We need a front ring to clamp a small camera to its mounting plate. The plate is 1.5 mm thick, and the camera sits behind it. Its 14.0 mm round lens holder passes through and ends 7 mm in front of the camera's face. Beyond that is the focusing ring, which must stay free to turn.

Two M2 x 8 countersunk screws go in from the front at (-8, -8) and (8, 8), measured from the lens axis. They pass through your part and the plate into threads 6 mm deep in the camera. Nothing may stand proud where grass could catch it. The camera weighs 15 g. One per craft, 1,000 craft a year.

The screw heads decide the thickness. A 4.5 mm countersink over a 2.2 mm hole is 1.15 mm deep, which would leave only 0.35 mm in the mounting plate itself. In this 2 mm ring it leaves 0.85 mm, and the heads end flush.

The screws then pass through 2 + 1.5 = 3.5 mm and enter the camera by 4.5 mm of its 6. The lens holder stands another 3.5 mm clear in front, so the focusing ring stays free.

The outline is a 22 mm square with 1 mm corners, which keeps 0.75 mm outside the countersinks. The 14.2 mm hole leaves 0.1 mm round the holder. The ring is routed from phenolic laminate, as it only clamps 15 g.

CAD program (CadQuery, mm):

```python
"""Camera bezel."""

import cadquery as cq

M2_CLEAR = 2.2
BEZEL = (22, 2)
CAMERA_SCREWS, COUNTERSINK_D = [(-8, -8), (8, 8)], 4.5
LENS_HOLE_D = 14.2

bezel = (
    cq.Workplane("XY")
    .box(BEZEL[0], BEZEL[0], BEZEL[1], centered=(True, True, False))
    .edges("|Z")
    .fillet(1)
    .faces(">Z")
    .workplane(origin=(0, 0, BEZEL[1]))
    .hole(LENS_HOLE_D)
    .faces(">Z")
    .workplane(origin=(0, 0, BEZEL[1]))
    .pushPoints(CAMERA_SCREWS)
    .cskHole(M2_CLEAR, COUNTERSINK_D, 90)
)

result = bezel
```
